Thirty-six of these lift hatching eggs, one each, so we use 18,000 a year plus spares. An egg stands blunt end up, 43 mm across and about 60 g; the blunt half is close to an ellipsoid 25 mm high. Eggs differ in height and lean a little, and their shells crack easily. The vacuum is 30 kPa. Each cup hangs on a steel barb pointing down: 6 mm shank, 7 mm at the barb, 8 mm long below a 9 mm hexagon. It must push on by hand and stay on while the arm swings. Neighbouring cups are 47.5 mm apart and must not touch. They are washed and disinfected every shift.

Soft contact matters more than pull. With a lip 33 mm across inside, 30 kPa gives about 26 N on an egg that weighs 0.6 N. That allows a thin, pliant cup in silicone, which also stands washing.

The lip is 36 mm outside and 1.5 mm thick. It meets the shell about 10 mm below the crown, where the egg is some 34 mm across, and leaves the crown free inside. Above it the wall steps in twice, and these steps let the lip tilt and give for leaning or taller eggs. Neighbours stay 11.5 mm apart.

The neck has a 6 mm bore, 9 mm deep, so the 7 mm barb stretches it and it grips without a clip. Inside and outside both widen steadily from neck to lip. A simple mould can therefore part at the rim's outer edge, with a straight core and no undercut, and any flash lies off the sealing edge.

The model, in CadQuery:

```python
"""Suction cup."""

import cadquery as cq

# (diameter, z) or (diameter, z, radius)
CUP_OUTSIDE = [(13, 0), (14, -8, 2), (25, -12, 4), (27, -17, 2), (34, -21, 4), (36, -29)]
CUP_INSIDE = [(33, -29), (31, -22, 3), (24, -18, 3), (22, -13.5, 3), (6.2, -9), (6, 0)]
profile = CUP_OUTSIDE + CUP_INSIDE

corners = [(p[0] / 2, p[1]) for p in profile]
section = cq.Sketch().polygon(corners + corners[:1])
for corner, p in zip(corners, profile):
    if len(p) > 2:
        section = section.reset().vertices(cq.NearestToPointSelector((*corner, 0))).fillet(p[2])

result = cq.Workplane("XZ").placeSketch(section.reset()).revolve(360, (0, 0, 0), (0, 1, 0))
```
